The technician reads and operates a test press through this case, in a room with cement dust. Positions are from the middle of its face, x to the right, y up. A display's 108 x 65 mm glass is at (4, 36.5). The 29 rubber keys, 10 x 8 mm with corners of 3 mm radius, stand as follows: five at x 72, y 15 to 65; six at y -8, x -45 to 50; three columns from x -44 to -3 by four rows from y -32 to -74; three columns from x 22 to 59 by two rows at y -46 and -60. A 170 x 180 mm circuit board sits 8 mm behind the sheet on seven clinch standoffs that need 5.4 mm holes: at (± 76, ± 81), (± 76, -20) and (10, -24). A 187 x 197 mm back plate, 6 mm thick, closes the rear, its outer face 52.6 mm behind the front. The flat arm that carries the case is screwed to that face and passes behind the case's left edge. 300 a year.

A moulded housing would need a tool for only 300 a year. Laser-cut sheet needs none, and the many key openings cost only cutting time. The case is 2 mm DC01, folded into a pan, welded at the corners and powder coated.

At 192 x 202 mm outside, it leaves 0.5 mm round the back plate. The flanges are 52 mm deep, 0.6 mm short of the plate's outer face, and the supports behind the board set the plate's position. So the arm seats on the plate, and the rim never holds it off.

The key openings are 11 x 9 mm, 0.5 mm larger all round than the keys, so that they do not bind. The narrowest web, in the column of five, is still 3.5 mm. The display's opening is 109 x 66 mm, so the glass sits inside it. The seven standoff holes are drilled, because clinching needs a true diameter.

The model, in FreeCAD:

```python
"""Controller case."""

import FreeCAD as App
import Part
from FreeCAD import Vector

T = 2
BEND = 2
THIN = 6
CASE_W = 192
CASE_H = 202
SCREEN, SCREEN_W, SCREEN_H, KEY_W, KEY_H = (4, 36.5), 108, 65, 10, 8
KEYS = ([(72, 15 + 12.5 * k) for k in range(5)] + [(-45 + 19 * k, -8) for k in range(6)]
        + [(-44 + 20.5 * i, -32 - 14 * k) for k in range(4) for i in range(3)]
        + [(22 + 18.5 * i, -46 - 14 * k) for k in range(2) for i in range(3)])
BOARD_T = 1.6
STANDOFF = 8
CLINCH_D = 5.4
SPACER = 35
CASE_DEEP = T + STANDOFF + BOARD_T + SPACER + THIN
BOARD_POSTS = [(-76, -20), (10, -24), (76, -20)]

X_AXIS = Vector(1, 0, 0)
Y_AXIS = Vector(0, 1, 0)
Z_AXIS = Vector(0, 0, 1)


def corners(w, h):
    return [(x * w / 2, y * h / 2) for x in (-1, 1) for y in (-1, 1)]


CASE_POSTS = corners(152, 162)


def slab(w, d, z0, z1, x=0, y=0):
    return Part.makeBox(w, d, z1 - z0, Vector(x - w / 2, y - d / 2, z0))


def edges_along(shape, axis):
    return [e for e in shape.Edges
            if abs(e.tangentAt(e.FirstParameter).dot(axis)) > 0.999]


def folded(w, d, h, axis):
    """Sheet with two flanges folded down, its bends parallel to the axis."""
    def bend(block, radius):
        bends = [e for e in edges_along(block, axis) if e.CenterOfMass.z > -h / 2]
        return block.makeFillet(radius, bends)

    outer = slab(w, d, -h, 0)
    if axis == Y_AXIS:
        inner = slab(w - 2 * T, d, -h, -T)
    else:
        inner = slab(w, d - 2 * T, -h, -T)
    return bend(outer, BEND + T).cut(bend(inner, BEND))


def pan(w, d, h):
    """A sheet with four flanges folded down; they lap at the corners."""
    edge = BEND + T  # the corners are welded shut and dressed
    body = folded(w, d - 2 * edge, h, Y_AXIS).fuse(folded(w - 2 * edge, d, h, X_AXIS))
    for side in (-1, 1):
        body = body.fuse(slab(w, T, -h, -edge, y=side * (d - T) / 2))
        body = body.fuse(slab(T, d - 2 * T - 0.4, -h, -edge, x=side * (w - T) / 2))
    return body.removeSplitter()


def keys(z0, z1, play=0):
    blocks = [slab(KEY_W + 2 * play, KEY_H + 2 * play, z0, z1, x, y) for x, y in KEYS]
    return [b.makeFillet(3 + play, edges_along(b, Z_AXIS)) for b in blocks]


def holes(places, d, depth):
    return [Part.makeCylinder(d / 2, depth, Vector(x, y, -depth)) for x, y in places]


openings = [slab(SCREEN_W + 1, SCREEN_H + 1, -T, 0, *SCREEN)]
openings += keys(-T, 0, 0.5)
openings += holes(CASE_POSTS + BOARD_POSTS, CLINCH_D, T)

result = pan(CASE_W, CASE_H, CASE_DEEP - 0.6).cut(openings).removeSplitter()
Part.show(result)
```
